- Lies between a plastic bracket and the thin front of an instrument's cover, and spreads the bracket's load over the sheet.
- Datum: the bracket's lower edge and its upright middle line.
- Bracket: flat back, 22 wide and 46 high. M3 screws come through cover and plate on the middle line, 6 and 16 up.
- An M4 spring plunger in the bracket, 34.5 up, sticks out of its back and is set with a screwdriver from inside the cover.
- Cover: 2 mm aluminium sheet.
- Load: a wash station hangs about 50 mm in front. Lifting it out takes 8 N, and users knock it sideways.
- Splashes of salty and mildly acid water; in plain view.
- 300 a year.

With both screws on one line, a sideways knock rocks the bracket about its edge, 11 mm from the screws. The plate is not fixed to the bracket's sides, so it does not move that edge: the pressing force stays the knock's moment divided by 11 mm. But at 46 mm wide it reaches 12 mm past the bracket on each side, and spreads that force over the cover, which would otherwise take it along a line. Lifting the station adds only 8 × 0.05 = 0.4 N m.

The plate is 49 mm high, so it also backs the whole bracket and shows 3 mm above it. At 1.5 mm thick it stiffens the 2 mm cover without pushing the bracket far out.

It is laser-cut from 5052 and stays flat. Tumbling takes off the burrs, and powder coating protects it from splashes. Two 3.4 mm holes pass the screws. A 5 mm hole clears the M4 plunger, so it can be turned from behind. The corners have a 1 mm radius.

The part in build123d (millimetres):

```python
"""Backing plate."""

from build123d import *

CLEAR = {3: 3.4, 4: 4.5, 5: 5.5}
BRACKET_H = 46
BRACKET_SCREWS = (6, 16)
HANGER_H = 23
BACKING_W, BACKING_H, BACKING_T = 46, 49, 1.5
PLUNGER_ROOM = 5
DETENT_Z = BRACKET_H - HANGER_H / 2
NY = (0, -1, 0)
BASE = (Align.CENTER, Align.CENTER, Align.MIN)


def facing(point, way, x_dir=None):
    return Plane(point, x_dir=x_dir, z_dir=way).location


def holes(points, way, d, depth, lead=0):
    """Holes from the points along way, with a 45 degree lead-in."""
    with Locations(*[facing(p, way) for p in points]):
        Cylinder(d / 2, depth, align=BASE, mode=Mode.SUBTRACT)
        if lead:
            Cone(d / 2 + lead, d / 2, lead, align=BASE, mode=Mode.SUBTRACT)


def at_y(y):
    return Plane.XZ.offset(-y)


with BuildPart() as plate:
    with BuildSketch(at_y(0)):
        RectangleRounded(BACKING_W, BACKING_H, 1, align=(Align.CENTER, Align.MIN))
    extrude(amount=BACKING_T)
    holes([(0, 0, z) for z in BRACKET_SCREWS], NY, CLEAR[3], BACKING_T)
    holes([(0, 0, DETENT_Z)], NY, PLUNGER_ROOM, BACKING_T)

result = plate.part
```
